Two folding blades must be joined to a rotor shaft, and a user must be able to change them without pulling anything off the shaft. Heights z are from the drive's datum; sizes in mm.

- Shaft: 1.3 across from z = 7.9 to its end at 11.6, knurled; torque 5.1 N mm.
- A fixed neck below ends at z = 7.2; the shaft has 0.08 of end play.
- Blades: bores of 3.2, 7.4 either side of the shaft, with their eyes between z = 13.0 and 16.7. They swing about 100° each way.
- Each blade pulls outward with about 7 N at 7,200 rpm.
- An upper plate lies at z = 16.8, with sockets 3.05 across and 0.7 deep over the blades' axes. One 1.4 x 4 screw on the shaft's axis holds it, head seated at z = 16; round the screw there is a 3.45 hole up to z = 15.
- Quantity: 800,000 a year.

Blades that lift off upward call for posts standing on a floor. The floor is 22.4 x 8.3 mm and 1.6 thick, with its top at z = 12.9. The posts are 3.04 mm across and reach into the upper plate's sockets. Even if one stood alone, 7 N at half the blade's height gives 7 x 1.95 / 2.7 mm³ = 5 MPa, low for ABS. A 1.1 mm core from below keeps the posts from sinking as they cool.

A neck runs down to z = 7.7, still 0.4 above the fixed part with the shaft at its lowest. It gives the press fit about 3.4 mm of grip; the bore is 1.28 for the knurled 1.3 seat.

The screw's boss rises to z = 15, which gives 3 mm of thread and keeps the tip 0.4 above the shaft's end. The outline is symmetrical, so one injection mould serves both directions of rotation.

CAD program (build123d, mm):

```python
"""Hub. It stays on the shaft; the blades drop onto its posts."""

from math import radians, tan
from build123d import *

DRAFT = 0.6
LEAD = 0.3  # lead-in chamfer
SIDES = (1, -1)
SMALL_PILOT = 1.1
SMALL_BOSS = 3.2
SHAFT_Z = (-5, 11.6)
HUB_SEAT_D = 1.3
KNURL_PRESS = 0.02
HUB_L, HUB_W, HUB_TOP, HUB_PLATE_T, HUB_UNDER, HUB_FLOOR_T = 22.4, 8.3, 18.5, 1.7, 11.3, 1.6
HUB_NECK = 4.6
HUB_NECK_Z = 7.7
HUB_BOSS_Z = 15
BLADE_PIVOT = 7.4
BLADE_POST = 3
POST_SINK = 0.7
CUT = Mode.SUBTRACT


def shape(points, r=0, inset=0):
    """A polygon, drawn in by inset, with its corners rounded."""
    with BuildSketch() as sketch:
        with BuildLine():
            Polyline(*points, close=True)
        make_face()
        if inset:
            offset(amount=-inset, kind=Kind.INTERSECTION)
        if r:
            fillet(sketch.vertices(), r)
    return sketch.sketch


def rect(x0, x1, y0, y1, r=0):
    return shape([(x0, y0), (x1, y0), (x1, y1), (x0, y1)], r)


def centred(w, h, r=0):
    return rect(-w / 2, w / 2, -h / 2, h / 2, r)


def pad(plan, z0, z1, angle=0):
    """The plan extruded from z0 to z1; it narrows on the way by the draft angle."""
    with BuildPart() as part:
        extrude(plan.moved(Pos(0, 0, z0)), z1 - z0, dir=(0, 0, 1))
        if angle:
            draft(part.faces().filter_by(lambda f: abs(f.normal_at().Z) < 0.01), Plane((0, 0, z0), z_dir=(0, 0, z1 - z0)), angle)
    return part.part


def turned(profile):
    """A profile in (radius, z), revolved about z."""
    with BuildPart() as part:
        revolve(Plane.XZ * shape(profile), Axis.Z)
    return part.part


def pin(d, z0, z1, angle=DRAFT, tip=0, mouth=0):
    """A round boss or core pin, d across at z0. tip chamfers its far end, mouth flares its root."""
    way, r0, r1 = (1 if z1 > z0 else -1), d / 2, d / 2 - abs(z1 - z0) * tan(radians(angle))
    root = [(r0 + mouth, z0), (r0, z0 + way * mouth)] if mouth else [(r0, z0)]
    end = [(r1, z1 - way * tip), (r1 - tip, z1)] if tip else [(r1, z1)]
    return turned([(0, z0), *root, *end, (0, z1)])


def pilot(d, z0, z1):
    """The hole for a tapping screw. A deep one is drafted, and has its size halfway down."""
    deep = abs(z1 - z0) > 5
    return pin(d + deep * abs(z1 - z0) * tan(radians(DRAFT)), z0, z1, angle=deep * DRAFT, mouth=0.2)


def at_both(*spots):
    return Locations(*[(s * x, y) for x, y in spots for s in SIDES])


HUB_FLOOR, HUB_CEILING = HUB_UNDER + HUB_FLOOR_T, HUB_TOP - HUB_PLATE_T


def hub_plan():
    return centred(HUB_L, HUB_W, HUB_W / 2 - 0.4)


with BuildPart() as hub:
    add(pad(hub_plan(), HUB_FLOOR, HUB_UNDER, 2))
    fillet(hub.faces().sort_by(Axis.Z)[0].edges(), 0.5)
    add([pin(SMALL_BOSS + 0.1, HUB_FLOOR, HUB_BOSS_Z, tip=LEAD), pin(HUB_NECK, HUB_UNDER, HUB_NECK_Z, angle=2, tip=LEAD)])
    add([pilot(SMALL_PILOT, HUB_BOSS_Z, SHAFT_Z[1]), pin(HUB_SEAT_D - KNURL_PRESS, HUB_NECK_Z, SHAFT_Z[1], angle=0, mouth=LEAD)], mode=CUT)
    with at_both((BLADE_PIVOT, 0)):
        add(pin(BLADE_POST + 0.04, HUB_FLOOR, HUB_CEILING + POST_SINK - 0.1, tip=0.2))
        add(pin(BLADE_POST - 1.9, HUB_UNDER, HUB_CEILING - 1), mode=CUT)

result = hub.part
```
